Design the piece that carries the hub blade on the spindle nose of a wafer dicing saw. Distances are along the axis from the blade's back face.

- **Shaft:** a taper, 16 mm across at 12 mm behind and 12 mm across at its end, 4 mm ahead. That end has an M5 thread. A 28 mm shoulder stands 14 mm behind.
- **Blade:** 55.56 mm across, 19.05 mm bore, hub 5 mm thick. Cuts are under 1 mm deep.
- **Blade nut:** M18 × 1, 8 mm long, bearing on the hub's front. The thread's hand is yours to choose.
- **Guard:** leaves a 64 mm circle free back to 12 mm behind, open below.

Seen from the nut, the shaft turns clockwise at up to 40,000 rpm. A jammed die can put 100 N on the rim, in the blade's plane. At blade changes a spanner from below must hold the shaft. Deionised water and silicon slurry reach everything here. Quantity: 150 a year.

Blade and shaft must share one axis, so the mount has a bored taper that matches the nose. It stops 2 mm short of the shoulder and leaves 1 mm before the shaft's end, so the M5 screw pulls it onto the taper alone.

The blade sits on a 19.04 mm seat, 0.01 mm under its bore, and against a 44 mm flange. The blade's edge stands 5.8 mm beyond the flange, which therefore stays clear of the wafer. The seat is 4.5 mm long, shorter than the 5 mm hub, so the nut clamps the blade and not the mount.

A jam drags on the blade with 100 N × 27.8 mm = 2.8 N m. With this rotation a left-hand thread makes that drag tighten the nut.

Two flats, 22 mm apart on the 26 mm hub behind the flange, take the spanner.

I turn it from stainless 304 against the water and then balance it: at 40,000 rpm (4,189 rad/s), 1 g mm of unbalance pulls with 17.5 N.

The model, in build123d:

```python
"""Blade mount. Seat of a 19.05 hub blade. Its thread is left-handed, so that the cut tightens the nut"""

from build123d import *

SIDES = (-1, 1)
CUT = Mode.SUBTRACT
BLADE_BORE = 19.05
NOSE = [(6, -4), (8, 12)]  # radius and place of the taper's ends
NUT_THREAD = 18
NUT_Y = (-13, -5)
MOUNT_FLATS, MOUNT_FLATS_Y = 22, (6, NOSE[1][1])


def about(middle, size):
    return middle - size / 2, middle + size / 2


def block(xs, ys, zs, mode=Mode.ADD):
    with Locations(tuple(sum(span) / 2 for span in (xs, ys, zs))):
        Box(*(abs(b - a) for a, b in (xs, ys, zs)), mode=mode)


def outline(plane, corners):
    """A polygon; a corner's third number is its radius or, if negative, its chamfer."""
    with BuildSketch(plane) as sketch:
        Polygon(*[corner[:2] for corner in corners], align=None)
        for u, v, size in (corner for corner in corners if len(corner) > 2 and corner[2]):
            (fillet if size > 0 else chamfer)(sketch.vertices().sort_by_distance((u, v, 0))[0], abs(size))
    return sketch.sketch


def oblong(us, vs, radius=0):
    return [(us[0], vs[0], radius), (us[1], vs[0], radius), (us[1], vs[1], radius), (us[0], vs[1], radius)]


def turned(axis, profile, mode=Mode.ADD):
    """Revolves corners (radius, place along the axis) about Y or Z."""
    revolve(outline(Plane.XY if axis == "Y" else Plane.XZ, profile), Axis.Y if axis == "Y" else Axis.Z, mode=mode)


def sleeve(axis, bore, d, span, mode=Mode.ADD, edge=0):
    turned(axis, oblong((bore / 2, d / 2), span, -edge), mode)


seat, crest, head = BLADE_BORE / 2 - 0.005, NUT_THREAD / 2, NOSE[0][1] - 4
with BuildPart() as part:
    turned("Y", [(2.75, head), (4.75, head), (4.75, NUT_Y[0]), (crest, NUT_Y[0], -0.7), (crest, -4.5), (seat, -4.5, -0.3), (seat, 0), (22, 0), (22, 3), (13, 5), (13, NOSE[1][1], -0.5),
                 NOSE[1], NOSE[0], (NOSE[0][0], -5), (2.75, -5)])
    sleeve("Y", NUT_THREAD - 1.6, NUT_THREAD, (-6.5, -4.5), CUT)  # thread relief
    for side in SIDES:  # a spanner from below holds the shaft by these flats while the nut is turned
        block((side * MOUNT_FLATS / 2, side * MOUNT_FLATS), MOUNT_FLATS_Y, about(0, MOUNT_FLATS), CUT)

result = part.part
```
